The outer end of a robot's slide-out battery needs a cover that is also the handle. The datum is the centre of the case's end face; depths run into the case.

- The case is an aluminium tube, 105 × 62 mm with 2 mm walls. Gussets fill its inner corners, 8.5 mm along each wall. In them M3 threads lie at ±48.3 across and ±26.8 up.
- A gloved hand pulls with up to 150 N and carries 4 kg.
- The cell pack's end lies 73 mm deep and must be kept from sliding out.
- A 1.6 mm circuit board reaches from the pack to 13 mm deep. Its right edge, 42 mm from the centre and 3.2 below it, needs steadying, and must find its place unseen.
- Lock, charging socket and plugs fill the left side up to 7 mm left of the centre.
- Joints are bedded in sealant against rain.

We need 200 a year.

Handle, lid, pack stop and board guide in one piece would need a complex mould. At 200 a year I print it in PA12.

The plate covers the case's full 105 × 62 mm and is 6 mm deep, hollowed to a 2.5 mm face. A spigot 3 mm deep centres it. Four counterbored holes take M3 screws.

The handle reaches out 47 mm with a grip 7 mm thick, which leaves 40 mm for the fingers. A large finger in a work glove is about 25 mm thick, so it has 15 mm of room to move. A reach of 28 mm would leave only 21 mm, 4 mm less than the finger itself. The span takes three such fingers side by side, 75 mm, and each then pulls up to 50 N. Four would need 100 mm, but the case's 105 mm less two arms of 6 mm leave only 93 mm. The grip is at least 16 mm high and spans 83 mm. As a simple beam, 150 N give 3.1 N m on 131 mm³, or 24 MPa, about half of what printed PA12 bears. It grows to 42 mm high at the plate, where the load enters.

Two shelves run 76.5 mm inwards to the pack's end, right of the lock's space. Between them a 2.2 mm groove holds the board's edge, with a funnel at its mouth.

CAD program (build123d, mm):

```python
"""Handle cap. The origin is the middle of the case, whose end face lies at y = -177; seen from outside, y runs into the case, x to the right and z up."""

from build123d import *

CLEAR = {2.5: 2.9, 3: 3.4, 4: 4.5, 5: 5.5, 8: 8.2, 12: 12.2}
CASE_L = 354
CASE_W = 105
CASE_H = 62
CASE_WALL = 2
CASE_R = 4
CAP_T = 6
CASE_SCREWS = [(x, z) for x in (-48.3, 48.3) for z in (-26.8, 26.8)]
PACK_Y = -104
SHELF_X, SHELF_Z = (-4, 44), (16, 20)  # two shelves of the handle cap stop the pack
HANDLE_REACH = 47  # leaves 40 behind the grip for a gloved finger of 25
DOCK_Y = CASE_L / 2 + CAP_T
CAP_FLOOR = DOCK_Y - 2.5
Y = Vector(0, 1, 0)
ADD, CUT = Mode.ADD, Mode.SUBTRACT
FROM_FLOOR = (Align.CENTER, Align.CENTER, Align.MIN)


def outline(points, plane=Plane.XY):
    """A face through its corners (u, v); a third number rounds that corner."""
    with BuildSketch(plane) as sketch:
        Polygon(*[p[:2] for p in points], align=None)
        for p in points:
            if len(p) > 2:
                fillet(sketch.vertices().sort_by_distance((p[0], p[1], 0))[0], p[2])
    return sketch.sketch


def rounded(length, width, r, plane=Plane.XY, at=((0, 0),)):
    with BuildSketch(plane) as sketch:
        with Locations(*at):
            RectangleRounded(length, width, r)
    return sketch.sketch


def side(y):
    """The x-z plane at y; its normal is -y."""
    return Plane.XZ.offset(-y)


def facing(at, way):
    """The place of a part whose own z points along way."""
    return Plane(at, z_dir=way).location


def rods(places, way, d, length, mode=ADD):
    with Locations(*[facing(at, way) for at in places]):
        Cylinder(d / 2, length, align=FROM_FLOOR, mode=mode)


def holes(places, way, d, depth):
    rods(places, way, d, depth, CUT)


def block(xs, ys, zs, mode=ADD):
    with Locations((sum(xs) / 2, sum(ys) / 2, sum(zs) / 2)):
        Box(*[abs(b - a) for a, b in (xs, ys, zs)], mode=mode)


def end_cap(s):
    """The hollow plate with its spigot; s tells the end of the case, here -1."""
    w, h = CASE_W - 2 * CASE_WALL - 0.8, CASE_H - 2 * CASE_WALL - 0.8
    extrude(rounded(CASE_W, CASE_H, CASE_R, side(s * CASE_L / 2)), CAP_T, dir=Y * s)
    extrude(rounded(w, h, 16, side(s * CASE_L / 2)), 3, dir=Y * -s)
    extrude(rounded(w - 4, h - 4, 14, side(s * CAP_FLOOR)), 2 * CAP_T, dir=Y * -s, mode=CUT)


def cap_screw_holes(s):
    ends = [(x, s * (CASE_L / 2 + CAP_T), z) for x, z in CASE_SCREWS]
    holes(ends, Y * -s, CLEAR[3], CAP_T)
    holes(ends, Y * -s, 6.2, 2)


face, w = -CASE_L / 2 - CAP_T, CASE_W / 2 - 8
with BuildPart() as part:
    end_cap(-1)
    with BuildSketch(Plane.XY.offset(-20)):
        add(outline([(-w - 6, face), (-w - 2, face - HANDLE_REACH, 22), (w + 2, face - HANDLE_REACH, 22), (w + 6, face)]))
        add(outline([(-w, face), (-w + 3, face - HANDLE_REACH + 7, 16), (w - 3, face - HANDLE_REACH + 7, 16), (w, face)]), mode=CUT)
    extrude(amount=42)
    extrude(outline([(face, 22), (face - HANDLE_REACH - 1, 22), (face - HANDLE_REACH - 1, 8), (face - 14, 10, 12)], Plane.YZ), CASE_W, both=True, mode=CUT)
    extrude(outline([(face, -20), (face - HANDLE_REACH - 1, -20), (face - HANDLE_REACH - 1, -8)], Plane.YZ), CASE_W, both=True, mode=CUT)
    for s in (-1, 1):
        block(SHELF_X, (-CAP_FLOOR, PACK_Y), [s * z for z in SHELF_Z])
    block((40, 45), (-CAP_FLOOR, PACK_Y - 4), (-7, 0.6))  # a guide for the protection board's edge, with a funnel
    extrude(outline([(10 - CAP_FLOOR, -4.3), (PACK_Y - 9, -4.3), (PACK_Y - 4, -5.8), (PACK_Y - 4, -0.6), (PACK_Y - 9, -2.1), (10 - CAP_FLOOR, -2.1)], Plane.YZ.offset(40)),
            2.5, mode=CUT)
    cap_screw_holes(-1)

result = part.part
```
